Inside a 10 Gb/s optical plug, light at 850 nm must pass between two dies on a circuit board and two fibres that run parallel to the board. Take the fibre ferrule's end face as x = 0, forward, and the board's top as z = 0. The fibres lie at y = ±1.375 mm, z = 1.75 mm; the dies, 0.2 mm high, lie at x = 2.2 mm below the same lines, with an amplifier and bond wires reaching x = 4.4 mm and y = −2.25 mm. The MT ferrule is 6.4 mm wide and has two 0.7 mm holes at 4.6 mm pitch. A 7 mm wide clip presses it on with about 5 N, bearing at x = 5.7 mm and hooking under a 0.3 mm ledge at z = 2.75 mm. Dust must stay out at up to 70 °C, with 200,000 made a year.

One clear piece does the turning, focusing and locating, moulded in optical polycarbonate with an index of 1.57.

A 45° facet lies where the dies' and fibres' axes cross. It exceeds the critical angle of 39.6°, so it reflects without a coating. Lenslets of 0.3 mm radius focus at 0.3 / 0.57 = 0.53 mm. The hollow over the dies and the recess before the fibres are deep enough to put both in that focus.

Two 0.698 mm pegs, 1.5 mm long with tapered tips, enter the ferrule's holes. One slide in the mould forms the pegs and the front lenslets, so their positions cannot drift apart.

The hollow, 3.8 by 5.2 mm, covers dies, amplifier and wires. The block is glued to the board round it, and the ferrule's face shuts the front recess; no glue lies in the light. The pocket above the facet, though, is moulded open at the block's top by 2.1 by 4.2 mm, and dust that settled on the facet would spoil its reflection. Before the clip goes on, a 4 by 6 mm piece of thin polyimide tape therefore closes the pocket's mouth, stuck to the top face only. Its 4 mm side runs along the fibres and starts 0.3 mm behind the block's front edge, so it laps the mouth by 0.4 mm in front, 1.5 mm behind and 0.9 mm at each side. Centred on the mouth, it would hang 0.25 mm over the ferrule. A ledge at the end away from the ferrule catches the clip.

CAD program (CadQuery, mm):

```python
"""Lens block, in the plug's frame: the ferrule's end face is at x = 11.5 and the board's top at z = 3.25."""

import cadquery as cq

SEAM = 5  # the height of the fibres, from which the block's outer faces taper up and down
CORE_DRAFT = 2
FIT = 0.1
ROOM_W = 11.9
INNER_R = 0.4
BOARD_Z = 2.25
BOARD_T = 1
BOARD_TOP = BOARD_Z + BOARD_T
CHIP_X = 21.5
MT_PIN_D = 0.7
MT_PIN_PITCH = 4.6
FIBRE_Y = 1.375
LENS_X, LENS_L, LENS_W, LENS_H, PEG_L, PEG_D, MIRROR_W = 11.5, 5.7, 7, 3.25, 1.5, 0.698, 4.2  # the pegs are MT guide pins
LENSLET_R, LENSLET_H, INDEX = 0.3, 0.1, 1.57
AIR_GAP = LENSLET_R / (INDEX - 1) + LENSLET_H  # dies and fibre ends lie in the lenslets' focus
DIE_X = 13.7
DIE_T = 0.2
HOLLOW_X0, HOLLOW_X1, HOLLOW_W, HOLLOW_H, RECESS_W, RECESS_H = 12.6, 16.4, 5.2, DIE_T + AIR_GAP, 3.7, 0.9
CATCH, CATCH_Z = 0.3, 6  # the lens block's ledge under which the clip snaps


def drafted(x0, x1, width, z0, z1, angle=CORE_DRAFT, y=0, r=0, end_r=0):
    """A boss or pocket that has its full size at z0 and narrows toward z1."""
    outline = cq.Sketch().rect(x1 - x0, width)
    if r:
        outline = outline.vertices().fillet(r).reset()
    block = cq.Workplane("XY").placeSketch(outline).extrude(abs(z1 - z0), taper=angle)
    if end_r:
        block = block.faces(">Z").edges().fillet(end_r)
    if z1 < z0:
        block = block.rotate((0, 0, 0), (1, 0, 0), 180)
    return block.translate(((x0 + x1) / 2, y, z0))


def turned(profile, z=SEAM):
    """A solid about a line along x at the height z, from points (x, diameter)."""
    points = [(profile[0][0], 0), *[(x, d / 2) for x, d in profile], (profile[-1][0], 0)]
    return cq.Workplane("XY", origin=(0, 0, z)).polyline(points).close().revolve(360, (0, 0, 0), (1, 0, 0))


# Turns the light between the dies and the fibres
top, hollow, sunk = BOARD_TOP + LENS_H, BOARD_TOP + HOLLOW_H, LENSLET_R - LENSLET_H
lens = (
    drafted(LENS_X, LENS_X + LENS_L + CATCH, LENS_W, SEAM, BOARD_TOP, 0.5, r=0.25)
    .union(drafted(LENS_X, LENS_X + LENS_L + CATCH, LENS_W, SEAM, top, 0.5, r=0.25))
    .cut(drafted(LENS_X + LENS_L, CHIP_X, ROOM_W, BOARD_TOP, CATCH_Z, 0.5, end_r=0.25))
    .cut(drafted(HOLLOW_X0, HOLLOW_X1, HOLLOW_W, BOARD_TOP, hollow, 5, r=0.6, end_r=INNER_R))
)

# The 45 degree mirror, where the dies' axes cross the fibres'; tape, stuck on after moulding and not drawn, shuts its pocket at the top
mirror = (
    cq.Workplane("XZ")
    .polyline([(DIE_X + LENSLET_R, SEAM - LENSLET_R), (DIE_X + 2 * LENSLET_R, top), (DIE_X + SEAM - top, top)])
    .close()
    .extrude(MIRROR_W / 2, both=True)
)
lens = lens.cut(mirror)

# The recess before the fibres, which the ferrule's face shuts against dust
recess = drafted(-RECESS_H / 2, RECESS_H / 2, RECESS_W, 0, AIR_GAP, 5, r=0.3, end_r=0.15)
lens = lens.cut(recess.rotate((0, 0, 0), (0, 1, 0), 90).translate((LENS_X, 0, SEAM)))

# A lenslet before each fibre and over each die, and the ferrule's pegs
lenslet = cq.Workplane("XY").sphere(LENSLET_R)
peg = turned([(LENS_X - PEG_L, MT_PIN_D / 2), (LENS_X - PEG_L + 0.3, PEG_D), (LENS_X + FIT, PEG_D)])
for way in (-1, 1):
    lens = (
        lens.union(lenslet.translate((LENS_X + AIR_GAP + sunk, way * FIBRE_Y, SEAM)))
        .union(lenslet.translate((DIE_X, way * FIBRE_Y, hollow + sunk)))
        .union(peg.translate((0, way * MT_PIN_PITCH / 2, 0)))
    )

result = lens
```
